Please design the outer skin of the right half of a drone dock's hinged weather cover. Datum: ground, middle of the dock, seam plane x = 0; mm.

The other half ends 1.6 beyond the seam; a lip seal 4.4 high on your edge must close the gap. The cover tips 90° outward about x 285, z 140, on an arm with its flat outer face at x 315.8: 52 wide, z 153 to 548, screws at y ±11, z 370 and 525, and at y 0, z 166 and 187, in sleeves of 8.

Inside, clear a drive that reaches x 314.5 at the pivot, and the pad's rim at x 291, y ±296, z 372 to 425. A 3 mm lining hangs 1 mm inside the roof, by cups 9 deep for your bosses at (60,±130) and (140,±272), over rotors up to 634 at (171,±215). A three-cornered lamp in front, 44 wide at its foot, z 408 to 452, must show. Also in front, a hatch (to x 178, z 382) and controls (to x 255, z 335) stand out past y −320; keep clear of them. Sun, ice, rain. 3,000 a year.

A skin this size, with sun on it for years, suits moulded ASA: no paint, and 3,000 a year carries the mould. The wall is 4.2 mm, and 4.8 mm on the outer side above 492 mm, on both sides of the arm.

On its arm, the roof falls 7.6° from 675 mm at the seam (7° from 672 mm in the mould), so rain runs away from the joint. The edge stops 1.6 mm short of the seam plane. That leaves 3.2 mm between the halves, and the 4.4 mm lip is bent by 1.2 mm.

At one fixed shut angle, hard frost undoes that. Over 40 K the skin shrinks by 314 × 0.000095 × 40 = 1.2 mm from arm to seam, and the dock's aluminium base makes up only 0.3 mm of it. The gap grows by 0.9 mm a side to 5.0 mm, and the lip misses by 0.6 mm. I therefore ask the drives' designer to shut each half 0.1° further at that cold, and as much less in the same heat. In frost this moves the roof's edge by 0.9 mm and brings the gap there back to 3.2 mm. At the top of the notch, 315 mm above the pivot, the edge moves by only 0.55 mm, so the gap is 3.9 mm and the lip is still bent by 0.5 mm.

The mould needs draft. I give the walls 0.6° and lean the whole shell by the same angle, so that side wall and seam stand upright once it hangs on its arm.

The end walls stop at 398 mm, below the top of the pad's rim, with a notch at the seam for the lamp. Only the outer side, with a strip of each end wall, runs down to 150 mm, over the drive. Bevels and 12 mm rounds break the large flats.

Four bosses under the roof take the lining. The six 8.2 mm arm holes lie across the mould's draw, so they are drilled.

The part in CadQuery (millimetres):

```python
"""Right shell."""

import math
import cadquery as cq

PIVOT_X = 285
PIVOT_Z = 140
COVER_X, COVER_Y, COVER_FOOT, COVER_TOP, ROOF_FALL = 320, 320, 150, 672, 7
COVER_WALL, COVER_DRAFT, COVER_BEVEL, COVER_CORNER, COVER_ROUND, SEAM_GAP = 4.2, 0.6, 18, 96, 12, 1.6
LEG_X, BROW_Z, BROW_BEVEL = 260, 398, 58
NOTCH = (28, 455)  # width at the brow, height at the seam
LINER_IN = COVER_WALL + 1
LINER_SCREWS = [(x, s * y) for x, y in ((60, 130), (140, 272)) for s in (1, -1)]
CUP_DEPTH = 9
SHELL_STEP, SHELL_STEP_Y, SHELL_STEP_Z = 0.6, (28, 270), 492  # inside the skirt, on both sides of the arm
HUB_SCREWS = (26, 47)
ARM_SCREWS = [(s * 11, z) for s in (1, -1) for z in (370, 525)]
SLEEVE = (6.2, 8, 4)  # takes a screw's force past the shell's wall: bore, outside, length


def slope(degrees):
    return math.tan(math.radians(degrees))


def peg(x, y, d, z0, z1, draft):
    """A round post of diameter d at z0, which narrows toward z1."""
    high = z1 - z0
    return cq.Workplane(obj=cq.Solid.makeCone(d / 2, d / 2 - high * slope(draft), high, cq.Vector(x, y, z0)))


def faceted(blank, facets, wall=0, radius=0):
    """What is left of a blank under its facets (point, outward normal), each moved in by wall, with their edges rounded."""
    planes = []
    for at, out in facets:
        normal = cq.Vector(*out).normalized()
        planes.append((cq.Vector(*at) - normal * wall, normal))
    for at, normal in planes:
        blank = blank.cut(cq.Workplane(cq.Plane(at, normal=normal)).rect(3000, 3000).extrude(1000))
    shared = blank.edges().filter(lambda e: sum(abs((e.Center() - at).dot(normal)) < 1e-4 for at, normal in planes) > 1)
    return shared.fillet(radius - wall)


def roof_z(x, below=0):
    return COVER_TOP - x * slope(ROOF_FALL) - below * math.hypot(1, slope(ROOF_FALL))


def leaning(x, z):
    """A cover leans by its draft in the mould, so that side wall and seam stand upright in use."""
    return x - (z - PIVOT_Z) * slope(COVER_DRAFT)


def cover_body(wall=0):
    """The cover's skin, or the room within a wall; it runs on past seam and foot."""
    lean, top = slope(COVER_DRAFT), roof_z(COVER_X)
    x, y = leaning(COVER_X, top), leaning(COVER_Y, top)
    facets = [((0, 0, COVER_TOP), (slope(ROOF_FALL), 0, 1)), ((x, 0, top), (1, 0, lean)), ((x - COVER_BEVEL, 0, roof_z(x - COVER_BEVEL)), (1, 0, 0.9))]
    for s in (1, -1):
        facets += [((0, s * y, top), (0, s, lean)), ((x - COVER_BEVEL, s * y, top), (1, s, 2 * lean)),
                   ((0, s * (y - COVER_BEVEL), COVER_TOP), (slope(ROOF_FALL), s, 1)), ((x - COVER_CORNER, s * y, roof_z(x - COVER_CORNER)), (1, s * 0.9, 1.05))]
    blank = cq.Workplane("XY", origin=(170, 0, COVER_FOOT - 50)).rect(460, 800).extrude(800 - (COVER_FOOT - 50))
    return faceted(blank, facets, wall, COVER_ROUND)


def shell_edge():
    """A cover seen from the front: the seam, the notch in which the lamp shows, the brow and the leg."""
    wide, high = NOTCH
    points = [
        (400, 720), (leaning(SEAM_GAP, 720), 720), (leaning(SEAM_GAP, high), high), (wide, BROW_Z),
        (LEG_X - BROW_BEVEL, BROW_Z), (LEG_X - 3, BROW_Z - BROW_BEVEL), (LEG_X, COVER_FOOT), (400, COVER_FOOT),
    ]
    return (
        cq.Workplane("XZ", origin=(0, 400, 0))
        .polyline(points).close().extrude(800)
        .edges(cq.selectors.BoxSelector((-10, -1, BROW_Z - 5), (wide + 5, 1, high + 5))).fillet(10)
        .edges(cq.selectors.BoxSelector((LEG_X - BROW_BEVEL - 5, -1, BROW_Z - BROW_BEVEL - 5), (LEG_X, 1, BROW_Z + 5))).fillet(14)
    )


PIVOT = (PIVOT_X, 0, PIVOT_Z)
SHELL_SCREWS = ARM_SCREWS + [(0, PIVOT_Z + z) for z in HUB_SCREWS]

# the room inside, with the steps of the skirt
y0, y1 = SHELL_STEP_Y
steps = (
    cq.Workplane("XY", origin=(COVER_X - 8, 0, SHELL_STEP_Z))
    .pushPoints([(0, s * (y0 + y1) / 2) for s in (1, -1)])
    .rect(16, y1 - y0)
    .extrude(COVER_TOP - SHELL_STEP_Z)
)
room = cover_body(COVER_WALL).cut(steps.cut(cover_body(COVER_WALL + SHELL_STEP)))

shell = cover_body().cut(room).intersect(shell_edge())

# moulded bosses, and the pilot holes of their thread-forming screws
screw = 3.9
for x, y in LINER_SCREWS:
    root, tip = roof_z(x, COVER_WALL), roof_z(x, LINER_IN) - CUP_DEPTH
    shell = shell.union(peg(x, y, 2 * screw, tip, root + 1, -0.6))
    shell = shell.cut(peg(x, y, 0.8 * screw, tip, root - 0.3, 0.5))

# screw holes, square to the arm's frame
holes = (
    cq.Workplane("YZ", origin=(COVER_X, 0, 0))
    .pushPoints(SHELL_SCREWS)
    .circle((SLEEVE[1] + 0.2) / 2)
    .extrude(-2 * COVER_WALL)
    .rotate(PIVOT, (PIVOT_X, 1, PIVOT_Z), -COVER_DRAFT)
)

result = shell.cut(holes)
```
